A drone's speed controller sheds about 25 W, mostly through twelve power transistors on its underside. This part leads that heat into the metal deck below; 2,000 a year.

Datum: deck surface at the centre of the board's screws.
- The board's underside is 4.5 mm above the deck.
- Transistors, 6.2 mm in x by 5.2 mm in y and 0.9 mm high, sit at x = ±17.9 and y = ±3, ±9 and ±22.
- Soft insulating gap pads of 6 W/m K fill what remains between transistors and part.
- At (±15.25, ±15.25) stand nuts 6.3 mm across, and on them rubber feet of 6.4 mm. Don't touch them.
- The deck has an 18 mm wide opening along x = 0.
- Capacitor pins rise at y = 37.5.
- Air up to 35 °C, with vibration.

Gap pads conduct far worse than metal, so the part should fill most of the height. Without it the pads would be 3.6 mm thick over the transistors: 25 × 0.0036 / (6 × 387 × 10⁻⁶) gives 39 K. A 2.5 mm aluminium plate cuts the pad to 1.1 mm and the step to 12 K. The gap left still takes up tolerances and the board's movement on its rubber feet.

At 46 × 50 mm the plate reaches just past the outermost transistors, and rests on the deck on both sides of the opening. Four notches, 6.8 mm wide, clear the feet by 0.2 mm a side. They run out to the edges between the rows of transistors, so every transistor keeps metal under it.

Laser-cut 6061 sheet needs no other shaping. The plate is flat on both faces, and bonds to the deck without screws.

The part in CadQuery (millimetres):

```python
"""Heat spreader. It lies on the deck under the MOSFETs, notched round the four press nuts; their heat goes through it into plates and arms, which stand in the propellers' wash."""

import cadquery as cq

CORNERS = [(1, -1), (-1, -1), (-1, 1), (1, 1)]
STACK_PITCH = 30.5  # standard 30.5 mm board pattern, M3
SPREADER_W, SPREADER_L, SPREADER_T, SPREADER_NOTCH = 46, 50, 2.5, 6.8


def four(*points):
    return [(sx * x, sy * y) for x, y in points for sx, sy in CORNERS]


notches = (
    cq.Workplane("XY")
    .pushPoints(four((SPREADER_W / 2, STACK_PITCH / 2)))
    .slot2D(SPREADER_W - STACK_PITCH + SPREADER_NOTCH, SPREADER_NOTCH)
    .extrude(SPREADER_T)
)

result = (
    cq.Workplane("XY")
    .rect(SPREADER_W, SPREADER_L)
    .extrude(SPREADER_T)
    .edges("|Z")
    .fillet(2)
    .cut(notches)
)
```
